- Shuts the side of a greased gear case where a motor's shaft enters, and is fixed to the motor. 100,000 a year, two in each robot.
- Datum: shaft axis at the motor's face.
- Motor: 27.7 mm can; boss 10 mm across and 2.5 high; two M2.5 threads level with the axis, 16 mm apart and 4 mm deep, for screws 5 mm long.
- Case: opening 21.6 mm wide, from 6 mm below the axis up to the lid, in a face 26.4 mm wide. That face lies 2.6 to 2.8 mm from the motor's.
- A 1.5 mm foam gasket goes in between and should be squeezed by 0.2 to 0.5 mm.
- Floor 15 mm below the axis, lid 7 mm above, room 28.9 mm wide.
- Motor torque: under 20 mN m.

The foam needs a flat, stiff backing, and the gap leaves about 1.5 mm for it. Galvanised sheet of 1.52 mm squeezes the gasket to between 1.0 and 1.3 mm. It also leaves 3.5 mm of each screw in the motor's 4 mm threads, so the screws clamp before they bottom.

The blank is 28 x 21.8 mm, which covers the case's face with 0.8 mm over on each side and stops 0.2 mm short of the lid. Its straight lower edge stands on the floor and keeps the motor from turning.

A 10.1 mm hole centres it on the boss, and the two screw holes are 2.8 mm. With no bends, it is pierced and blanked from strip.

The model, in CadQuery:

```python
"""Motor plate. The origin is the shaft axis at the motor's face; +Y points down to the floor, and +Z from the motor toward the gear case."""

import cadquery as cq

WALL = 2
BASE_Z = 18
FLOOR_Z = BASE_Z + WALL
MOTOR_Z = 35
MOTOR_BOSS_D = 10
MOTOR_HOLES = 16
PLATE_T = 1.52
PLATE_W = 28
DUCT_TOP_Z = 41
GASKET_GAP = 1
LID_Z = DUCT_TOP_Z + GASKET_GAP
PLATE_DOWN, PLATE_UP, PLATE_CORNER, PLATE_PILOT_D, PLATE_SCREW_D = MOTOR_Z - FLOOR_Z, LID_Z - 0.2 - MOTOR_Z, 1.5, MOTOR_BOSS_D + 0.1, 2.8

plate = (
    cq.Workplane("XY")
    .center(0, (PLATE_DOWN - PLATE_UP) / 2)
    .rect(PLATE_W, PLATE_DOWN + PLATE_UP)
    .extrude(PLATE_T)
    .edges("|Z")
    .fillet(PLATE_CORNER)
)
holes = (
    cq.Workplane("XY")
    .circle(PLATE_PILOT_D / 2)
    .pushPoints([(-MOTOR_HOLES / 2, 0), (MOTOR_HOLES / 2, 0)])
    .circle(PLATE_SCREW_D / 2)
    .extrude(PLATE_T)
)

result = plate.cut(holes)
```
